- Lets a gripper's jaw swing on its pivot pin and keeps it centred between two side plates. There is one on each side of the jaw.
- Datum: the jaw's mid-plane, on the pivot.
- Jaw: 7075 aluminium, faces at ±12 mm, with a 14 mm through hole.
- Side plates: inner faces at ±17 mm. A 10 mm steel pin is fixed in them.
- Load: 1.4 kN on each, with full grip and a 22 kg object on the lower jaw.
- Motion: 46° of slow swing.
- Rain and grit; greased only at service.
- 400 a year.

Slow swings under load, with little grease, suit phosphor bronze on a steel pin; a plain hole in the aluminium jaw would wear. Bore and outside are turned in one chucking, so they run true to each other, and the bush is parted off.

The bore is 10.05 mm for the 10 mm pin. Over about 14.4 mm of bearing length, 1.4 kN gives 10 MPa, a light pressure for this bronze. The body is 14.03 mm, a press fit in the jaw's 14 mm hole.

A flange 18 mm across doubles as thrust washer. It is 4.8 mm thick in a 5 mm gap, so each side keeps 0.2 mm of play.

The body goes 10.2 mm into the jaw. Two of them leave 3.6 mm between their ends, so both flanges can seat fully.

The part in FreeCAD (millimetres):

```python
"""Jaw bush. z = 0 is the flange's outer face, 16.8 mm from the jaw's mid-plane; z runs into the jaw."""

import FreeCAD as App
import Part
from FreeCAD import Vector


def profile(*points):
    """Half a turned section from (diameter, z); a third number chamfers that corner."""
    corners, out = [Vector(p[0] / 2, 0, p[1]) for p in points], []
    for k, p in enumerate(corners):
        near = (corners[k - 1], corners[(k + 1) % len(corners)])
        out += [p + (q - p).normalize() * points[k][2] for q in near] if len(points[k]) > 2 else [p]
    return out


def turn(section):
    face = Part.Face(Part.makePolygon(section + section[:1]))
    return face.revolve(Vector(0, 0, 0), Vector(0, 0, 1), 360)


JAW_BUSH = profile((10.05, 0, 0.3), (18, 0, 0.3), (18, 4.8), (14.03, 4.8), (14.03, 15, 0.5), (10.05, 15, 0.3))

result = turn(JAW_BUSH)
Part.show(result)
```
